Carbon fibre rods slide through aluminium plates in a wearable actuator. A bush is wanted for each crossing.

- Rod: 9.5 mm, ground.
- Seat in the plate: 12 mm hole, 6.5 mm long. On the far side there is room 13.5 mm across.
- Speed up to 280 mm/s, in short strokes, about one cycle a second.
- Side load is small; allow 12 N.
- It runs dry, and must not score the rod.
- Technicians must be able to fit it without a press or adhesive.
- 30 a year.

With 12 N of side load a plain plastic bush is enough. Acetal slides dry on carbon fibre without scoring it, and at 30 a year it is turned from bar.

The bore is 9.58 mm, 0.08 mm over the rod. The body is 11.96 mm for the 12 mm seat.

To do without a press, the bush clips in. A 15 mm flange, 1 mm thick, stops it on one side. On the other a 12.6 mm barb catches behind the seat, with 0.2 mm of end play. One slit, 2.5 mm wide, runs the whole length. Squeezing the barb from 12.6 to 12 mm takes 1.9 mm off its circumference, so the slit closes far enough to let it through. Once the rod is in, the bush cannot close again and stays put.

CAD program (build123d, mm):

```python
"""Rod bush."""

from build123d import *

PLAY = 0.04
SPRING_PLATE_T = 6.5
BUSH_D, BUSH_BORE, BUSH_FLANGE = 12, 9.58, (15, 1)
BUSH_BARB = (12.6, 1.3)
BUSH_SLIT = 2.5
BUSH_PLAY = 0.2


def chamfered(corners):
    """Corners (radius, z) as points; a third number chamfers that corner."""
    points = []
    for before, corner, after in zip(corners[-1:] + corners, corners, corners[1:] + corners[:1]):
        here = Vector(corner[:2])
        points += [here + (Vector(p[:2]) - here).normalized() * corner[2] for p in (before, after)] if corner[2:] else [here]
    return [(p.X, p.Y) for p in points]


def half_section(corners):
    """The half section of a turned piece."""
    with BuildSketch(Plane.XZ) as sketch:
        with BuildLine():
            Polyline(chamfered(corners), close=True)
        make_face()
    return sketch.sketch


def bush_section(seat):
    """The flange stands on z = 0, and the barb catches beyond a seat of that length."""
    bore, body, barb, flange, catch = BUSH_BORE / 2, (BUSH_D - PLAY) / 2, BUSH_BARB[0] / 2, BUSH_FLANGE[0] / 2, -seat - BUSH_PLAY
    end = catch - BUSH_BARB[1]
    return [(bore, end), (body - 0.3, end), (barb, catch - 0.3), (barb, catch), (body, catch), (body, 0), (flange, 0), (flange, BUSH_FLANGE[1]), (bore, BUSH_FLANGE[1])]


seat = SPRING_PLATE_T

with BuildPart() as bush:
    revolve(half_section(bush_section(seat)), Axis.Z)
    Box(BUSH_D, BUSH_SLIT, 3 * seat, align=(Align.MIN, Align.CENTER, Align.CENTER), mode=Mode.SUBTRACT)

result = bush.part
```
